This is the lower half of a gearbox that turns a floor robot's side brush. One part should serve the right and the left, 200,000 a year. Take z down from the motor's face and x from the motor's axis toward the brush.

A lid fills z 0 to 1.6; its spigot, end radius 13.6 mm, goes 1.2 mm deeper. Two gear clusters, 21 mm across, turn on 2 x 12 mm pins: at x 13, pin z 0.7 to 12.7, gears down to 9.0; at x 26, pin z 2 to 14, gears down to 12.5. The output gear, 26 mm across, is at x 42.5, down to z 12.2. Its shaft runs in a bronze bush 8 x 12 x 6, z 12.5 to 18.5. Below, a 19 mm hole in the chassis lets it out; the hole's rim, 23 mm across, stands up to z 15.1, and the brush's hub, 17 mm across, turns from z 19.7 down.

The chassis offers posts for 2.6 mm screws at (21.25, ±18.6), tops at z 3.6. Under the brush end a 45 degree ramp rises, steepest 63 degrees to one side of +x: its surface is at z = 28.9 − d, d from the output axis. Output torque peaks at 0.12 N m. Grease inside, hair outside.

The case has to hold three shafts in line and keep a pressed bush tight, so it is moulded in nylon with 30% glass. Walls and floor are 1.6 mm.

Its outline is two half circles of 15.3 mm radius joined by straight sides. That clears the output gear by about 0.6 mm and is the same on both sides of the x axis, so one part fits right and left. The bottom lies at z 14.6. There the ramp would touch a sharp edge, so the edge has a 1.2 mm chamfer all round, which leaves 0.2 mm.

The pins stand in blind holes, in bosses that end 0.2 mm below each cluster. The holes are chamfered, because the gears are built up in this half. The bush goes in from inside with 0.05 mm of press and stops at a 0.9 mm lip, whose 8.6 mm hole leaves hair little room. Two ears, 2 mm thick, rest on the posts, so the same screws clamp lid and case.

The part in FreeCAD (millimetres):

```python
"""Side gear case."""

import math
import FreeCAD as App
import Part
from FreeCAD import Vector

SIDES = (1, -1)  # right, left
DRAFT = 0.6
FAR = 200  # beyond every piece

MEDIUM = 2.6
CLEAR = {MEDIUM: 2.9}
PINION = (0.5, 12)
CLUSTERS = {"First": ((0.5, 40), (0.5, 13)), "Second": ((0.5, 39), (0.6, 13))}
SIDE_GEAR = (0.6, 42)
FACE = 3
PIN_HOLE = 2.05
SKIN = 1.6
LEVELS, SMALL_FACE = (2.2, 5.7), {"First": 3.8, "Second": 3.8}
SIDE_PIN_L = 12
SIDE_PIN_Z = (0.7, 2)


def train(clusters, last):
    """For each shaft after the motor's: how far along the line it lies."""
    drivers, driven = [PINION, *(CLUSTERS[c][1] for c in clusters)], [*(CLUSTERS[c][0] for c in clusters), last]
    steps = [m * (a + b) / 2 for (m, a), (_, b) in zip(drivers, driven)]
    return [sum(steps[: k + 1]) for k in range(len(steps))]


SIDE_CLUSTERS = ("First", "Second")
*SIDE_PINS, SIDE_SPAN = train(SIDE_CLUSTERS, SIDE_GEAR)
SIDE_R = 15.3
SIDE_H = 14.6
SIDE_BUSH = (8, 12, 6)
SIDE_BUSH_Z = 12.5
SIDE_EARS = [(SIDE_SPAN / 2, side * 18.6) for side in SIDES]


def narrowed(radius, start, end):
    """The radius that the draft leaves at the end."""
    return radius - abs(end - start) * math.tan(math.radians(DRAFT))


def side_body(radius, start, end):
    """A band round both end shafts; it narrows toward the end by the draft."""
    top = narrowed(radius, start, end)
    section = Part.Face(Part.makePolygon([
        Vector(0, -radius, start),
        Vector(0, radius, start),
        Vector(0, top, end),
        Vector(0, -top, end),
        Vector(0, -radius, start),
    ]))
    middle = section.extrude(Vector(SIDE_SPAN, 0, 0))
    half = Part.makeCone(radius, top, end - start, Vector(0, 0, start), Vector(0, 0, 1), 180)
    near = half.rotated(Vector(0, 0, 0), Vector(0, 0, 1), 90)
    far = half.rotated(Vector(0, 0, 0), Vector(0, 0, 1), -90).translated(Vector(SIDE_SPAN, 0, 0))
    return middle.multiFuse([near, far]).removeSplitter()


def side_ear(x, y):
    """A screw ear, round at its outer end and rooted in the wall."""
    r, root = 3, y * 0.8
    tip = Part.Arc(Vector(x + r, y, SKIN), Vector(x, y + math.copysign(r, y), SKIN), Vector(x - r, y, SKIN))
    sides = Part.makePolygon([
        Vector(x - r, y, SKIN),
        Vector(x - r, root, SKIN),
        Vector(x + r, root, SKIN),
        Vector(x + r, y, SKIN),
    ])
    return Part.Face(Part.Wire([tip.toShape(), *sides.Edges])).extrude(Vector(0, 0, 2))


def post(diameter, x, start, end):
    """A round post; it narrows toward the end by the draft."""
    r = diameter / 2
    way = Vector(0, 0, math.copysign(1, end - start))
    return Part.makeCone(r, narrowed(r, start, end), abs(end - start), Vector(x, 0, start), way)


def bore(diameter, x, y, start, end):
    return Part.makeCylinder(diameter / 2, end - start, Vector(x, y, start))


def lead_in(diameter, x, mouth, size=0.4):
    """Chamfers a hole that runs from its mouth toward greater z."""
    r = diameter / 2
    return Part.makeCone(r + size, r - 0.2, size + 0.2, Vector(x, 0, mouth))


floor, seat = SIDE_H - SKIN, SIDE_BUSH_Z + SIDE_BUSH[2]

case = side_body(SIDE_R, SKIN, SIDE_H)
top_edges = [e for e in case.Edges if e.CenterOfMass.z > SIDE_H - 0.01]
case = case.makeChamfer(1.2, top_edges)  # clears the chassis's ramp
case = case.multiFuse([side_ear(x, y) for x, y in SIDE_EARS]).removeSplitter()
case = case.cut(side_body(SIDE_R - SKIN, SKIN, floor))

posts = []
for x, level, name in zip(SIDE_PINS, LEVELS, SIDE_CLUSTERS):
    posts.append(post(4.4, x, floor, level + FACE + SMALL_FACE[name] + 0.2))
posts.append(post(SIDE_BUSH[1] + 3.8, SIDE_SPAN, SIDE_BUSH_Z, seat + 0.9))
case = case.multiFuse(posts).removeSplitter()

holes = [
    bore(SIDE_BUSH[1] - 0.05, SIDE_SPAN, 0, 0, seat),
    bore(SIDE_BUSH[0] + 0.6, SIDE_SPAN, 0, seat, FAR),
    lead_in(SIDE_BUSH[1], SIDE_SPAN, SIDE_BUSH_Z, 0.3),
]
for x, z, level, name in zip(SIDE_PINS, SIDE_PIN_Z, LEVELS, SIDE_CLUSTERS):
    holes.append(bore(PIN_HOLE, x, 0, 0, z + SIDE_PIN_L))
    holes.append(lead_in(PIN_HOLE, x, level + FACE + SMALL_FACE[name] + 0.2, 0.3))
for x, y in SIDE_EARS:
    holes.append(bore(CLEAR[MEDIUM], x, y, 0, FAR))
for hole in holes:
    case = case.cut(hole)

result = case.removeSplitter()
Part.show(result)
```
